A battery is steadied sideways by a stack of three wooden strips on each side, leaning outward at 25 degrees. You have the middle one.

Datum: the centre of the outer strip's inner face, with distances up the slope. The outer strip is 38 mm wide and reaches 71.5 mm either way. It has pilot holes for 4 mm wood screws at -24 and +45 mm. The inner strip is 38 x 62 mm. It is glued to you, and its own 4 mm screw passes through you at -24 mm; its middle lies at -38 mm on the left side and at -10 mm on the right. The gap between outer and inner strip is 13 mm.

A level floor board ends just beside the outer strip. Its top is level with -65.8 mm on that strip's inner face, and you must stay above it.

Side rams press the upright battery, or on the right an upright board beside it, against the inner strip's lower edge with 1,000 N. Dry; two a year.

The strip is packing under pressure, so plain pine lath does it. The push comes in at the inner strip's lower edge, so the pressure gathers near the foot. The left side is the worse: there the push crosses into this strip at -69 + 13 x tan 25° = -62.9 mm, which is 26.7 mm off the middle of the 58.5 mm long glued joint. Square to the strip it is 906 N, and 906 / (38 x 58.5) x (1 + 6 x 26.7 / 58.5) gives 1.5 MPa at the foot. Pine takes about 2.5 MPa across the grain. The joint's upper end is pulled with some 250 N, which the inner strip's screw and the glue hold. I saw it from 38 x 13 mm stock, which matches the outer strip's width and fills the gap without planing.

The top ends level with the outer strip, at +71.5 mm. The foot cannot: level with the outer strip it would run into the floor board. I stop it at -65.5 mm, a quarter of a millimetre above the board, which makes it 137 mm long with square ends.

It needs two 4.2 mm holes. The one at +45 mm is countersunk for a screw of its own, because the inner strip must lie flat elsewhere and never reaches that far. The one at -24 mm is plain, since the inner strip's screw passes straight through. Both holes are on the centreline, so the same strip fits left and right.

CAD program (CadQuery, mm):

```python
"""Middle strip."""

import cadquery as cq

SHANK_HOLE = 4.2
COUNTERSINK = 8.0
TIMBER = 38
LATH = 13
STRIP_LENGTH = 143
LATH_FOOT, PACKER_SCREW, STACK_SCREW = -65.5, -24, 45  # along the outer strip from its middle

result = (
    cq.Workplane("XY", origin=(LATH_FOOT, 0, 0))
    .box(STRIP_LENGTH / 2 - LATH_FOOT, TIMBER, LATH, centered=(False, True, False))
    .faces(">Z")
    .workplane(origin=(0, 0, LATH))
    .pushPoints([(PACKER_SCREW, 0)])
    .hole(SHANK_HOLE)
    .faces(">Z")
    .workplane(origin=(0, 0, LATH))
    .pushPoints([(STACK_SCREW, 0)])
    .cskHole(SHANK_HOLE, COUNTERSINK, 90)
)
```
